- Damps a 27 kg battery against the hatch beneath it in a robot's belly, so that it doesn't drum or chafe.
- Datum: the upper face of the hatch, a 6 mm aluminium plate held by ten M6 screws.
- The battery's underside is 370 × 224 mm and stays 3.5 mm above the datum. Its own four screws carry it. They are reached from below through four channels, two in each 224 mm side, 26 mm wide and 28 mm deep, which are open at the underside.
- The opening in the hull round it is 376 × 230 mm with 6 mm corners.
- The hatch is lifted into place by hand, and the mat must come away with it.
- −20 to +45 °C, with shocks from rough ground.
- 100 a year.

The mat must press lightly and always, without carrying the battery. A 5 mm foam sheet in the 3.5 mm gap is squeezed by 30%, so it keeps touching when the plates flex.

A full sheet would press on the hatch with 4.0 times the area and make it hard to close by hand. So the mat is a frame 20 mm wide that follows the battery's edge, where the case is stiffest. It runs on beneath the four screw channels, where nothing squeezes it, and presses with the other 201 cm². Outside it measures 370 × 224 mm, which leaves 3 mm to the opening on every side; its corners have 8 mm radii.

Closed-cell silicone foam stays soft in the cold and soaks up no water. The mat is glued to the hatch, so it comes off with it and frees the battery's screws.

Laser cutting from sheet needs no tool at this volume.

CAD program (FreeCAD, mm):

```python
"""Battery mat."""

import FreeCAD as App
import Part
from FreeCAD import Vector

BATTERY = (370, 224, 160)
MAT_T = 5


def slab(w, h, r):
    box = Part.makeBox(w, h, MAT_T, Vector(-w / 2, -h / 2, 0))
    corners = [e for e in box.Edges if e.BoundBox.ZLength > MAT_T / 2]
    return box.makeFillet(r, corners)


def make_battery_mat():
    return slab(*BATTERY[:2], 8).cut(slab(BATTERY[0] - 40, BATTERY[1] - 40, 8))


result = make_battery_mat()
Part.show(result)
```
